The filter basket of a pool robot needs a lid that also filters. Water enters the basket from below and leaves through its sides and this lid.

Datum: a plane 2.5 mm above the basket's edge, z up, y rearward. The basket's wall is 2 mm thick; outside it measures x ±104.5 and y -80 to 78.2, with 36 mm corners in front and 13 at the rear. Its inside narrows downward by 0.6° a side as far as z -9, and by 4° below that. Two 3 mm steel pins stand at y 77, z -1.25, held in the basket's rim outside x ±110.8, with their inner ends at x ±105. The lid turns on them by about 140°. A rib of the robot's outer lid lies at z 1.8.

The water lifts it with about 300 Pa, and 1 kPa when dirty. The filter is polyester cloth, 0.3 mm thick with 0.15 mm openings. Owners open it with wet fingers and sometimes force it too far. 20,000 a year.

A dirty cloth makes this lid a sail: 1 kPa on about 0.03 m² lifts it with some 30 N. The outer lid's rib holds it down, but its edges can still bow between supports.

So a skirt runs all round under the frame, 10 mm deep, 1.6 thick at the frame and 1.1 at its lower edge. It stiffens the edges and stands 0.3 to 0.5 mm inside the basket's wall, which closes most of the gap. We still expect the rear edge to lift by about 3 mm at 1 kPa; the skirt is then still in the basket.

The frame is PP, 2.5 mm thick, moulded over the cloth, so there is no edge to glue. Bars 5 mm wide divide it into eight windows of 44.5 × 69.5 mm, six of them trimmed at a corner. Two tabs in front, 1.5 mm high, give the thumbs a hold.

The knuckles are open on one side by 2.7 mm. If the lid is forced past its stop, they come off the 3 mm pins instead of breaking, and snap on again.

The part in FreeCAD (millimetres):

```python
"""Basket lid. The clear lid's rib keeps it down. Its skirt runs all round: it stiffens the edges against the pressure on a dirty mesh, and shuts the gap that is left.
Forced past its stop, its open knuckles come off their pins."""

from math import radians, sin, tan
import FreeCAD as App
import Part
from FreeCAD import Vector

DRAFT = 0.6
SKIN = 2.5
PIN_D = 3
BASKET_HALF, BASKET_FRONT, BASKET_REAR, BASKET_R = 104.5, -80, 78.2, 36
BASKET_WALL = 2
RIM_HALF = 115
WINDOW_PITCH, WINDOW_L, WINDOW_BAR = 49.5, 69.5, 5
SCREEN_PIVOT = (77, -SKIN / 2)
SCREEN_SKIRT, SCREEN_SKIRT_T, SCREEN_SKIRT_IN = 10, 1.6, BASKET_WALL + 0.25  # under the basket's lid, inside the basket's wall
SIDES = (-1, 1)


def slope(height, angle=DRAFT):
    return height * tan(radians(angle))


def outline(z, *corners):
    """A level face inside a closed outline through corners (x, y) or (x, y, radius)."""
    points, runs = [Vector(c[0], c[1], z) for c in corners], []
    for k, p in enumerate(points):
        radius = corners[k][2] if len(corners[k]) > 2 else 0
        if not radius:
            runs.append([p])
            continue
        a = (points[k - 1] - p).normalize()
        b = (points[(k + 1) % len(points)] - p).normalize()
        half = a.getAngle(b) / 2
        middle = (a + b).normalize()
        runs.append([p + a * (radius / tan(half)), p + middle * (radius / sin(half) - radius), p + b * (radius / tan(half))])
    edges = []
    for run, after in zip(runs, runs[1:] + runs[:1]):
        if len(run) > 1:
            edges.append(Part.Arc(*run).toShape())
        if (run[-1] - after[0]).Length > 1e-6:
            edges.append(Part.LineSegment(run[-1], after[0]).toShape())
    return Part.Face(Part.Wire(edges))


def plan(z, half, front, rear, front_r=0, rear_r=0):
    return outline(z, (half, front, front_r), (half, rear, rear_r), (-half, rear, rear_r), (-half, front, front_r))


def patch(z, x0, x1, y0, y1, radius=0):
    return outline(z, (x0, y0, radius), (x1, y0, radius), (x1, y1, radius), (x0, y1, radius))


def window(x, y, length, width, radius):
    """A rounded rectangle about (x, y), as deep as the skin."""
    face = patch(-SKIN, x - length / 2, x + length / 2, y - width / 2, y + width / 2, radius)
    return face.extrude(Vector(0, 0, SKIN))


def mouth(z, inset):
    inset += SCREEN_SKIRT_IN
    return plan(z, BASKET_HALF - inset, BASKET_FRONT + inset, BASKET_REAR - inset, BASKET_R - inset, 13 - inset)


def plug(inset, taper):
    """The inside of the mouth, as deep as the skirt."""
    top = mouth(-SKIN, inset)
    bottom = mouth(-SKIN - SCREEN_SKIRT, inset + slope(SCREEN_SKIRT, taper))
    return Part.makeLoft([top.OuterWire, bottom.OuterWire], True, True)


reach, pivot_y = WINDOW_L + WINDOW_BAR / 2, SCREEN_PIVOT[0]
pivot_z = SCREEN_PIVOT[1]

lid = plan(-SKIN, BASKET_HALF, BASKET_FRONT, pivot_y, BASKET_R).extrude(Vector(0, 0, SKIN))

# round rear edge
low, high = Vector(-BASKET_HALF, pivot_y, -SKIN), Vector(-BASKET_HALF, pivot_y, 0)
nose = Part.Wire([
    Part.Arc(low, Vector(-BASKET_HALF, pivot_y + SKIN / 2, pivot_z), high).toShape(),
    Part.LineSegment(high, low).toShape(),
])
lid = lid.fuse(Part.Face(nose).extrude(Vector(2 * BASKET_HALF, 0, 0))).removeSplitter()

# windows
windows = Part.makeCompound([
    window(i * WINDOW_PITCH, side * (WINDOW_L + WINDOW_BAR) / 2, WINDOW_PITCH - WINDOW_BAR, WINDOW_L, 2)
    for i in (-1.5, -0.5, 0.5, 1.5) for side in SIDES
])
limit = plan(-SKIN, 2 * WINDOW_PITCH - WINDOW_BAR / 2 + 0.01, -reach - 0.01, reach + 1, 28)
windows = windows.common(limit.extrude(Vector(0, 0, SKIN)))
for side in SIDES:
    windows = windows.cut(window(side * 97, reach, 25, 26, 10))
windows = windows.cut(window(0, -reach, 22, 27, 10.9))
lid = lid.cut(windows)

# skirt
skirt = plug(0, 2.5).cut(plug(SCREEN_SKIRT_T, -DRAFT))
lid = lid.fuse(skirt).removeSplitter()

# thumb tabs
tabs = [patch(0, side * 27, side * 49, -79, -73.5, 1.5).extrude(Vector(0, 0, 1.5)) for side in SIDES]
lid = lid.multiFuse(tabs).removeSplitter()

lid = lid.cut(Part.makeCone(2, 2 - slope(0.7, 45), 0.7, Vector(0, 0, 0), Vector(0, 0, -1)))

# gussets for the knuckles
gussets = [
    outline(-SKIN, (side * BASKET_HALF, pivot_y - 7.5), (side * (BASKET_HALF + 4), pivot_y - 3),
            (side * (BASKET_HALF + 4), pivot_y), (side * BASKET_HALF, pivot_y)).extrude(Vector(0, 0, SKIN))
    for side in SIDES
]
lid = lid.multiFuse(gussets).removeSplitter()

# knuckles, open at the top
for side in SIDES:
    end, inward = Vector(side * (BASKET_HALF + 4.5), pivot_y, pivot_z), Vector(-side, 0, 0)
    lid = lid.fuse(Part.makeCylinder(2.9, 6.5, end, inward)).removeSplitter()
    lid = lid.cut(Part.makeCylinder((PIN_D + 0.25) / 2, 4.4, end, inward))
for side in SIDES:
    x0 = min(side * (BASKET_HALF + 0.1), side * RIM_HALF)
    slot = Part.makeBox(RIM_HALF - BASKET_HALF - 0.1, PIN_D - 0.3, SKIN - pivot_z,
                        Vector(x0, pivot_y - PIN_D / 2 + 0.15, pivot_z))
    lid = lid.cut(slot)

result = lid.removeSplitter()
Part.show(result)
```
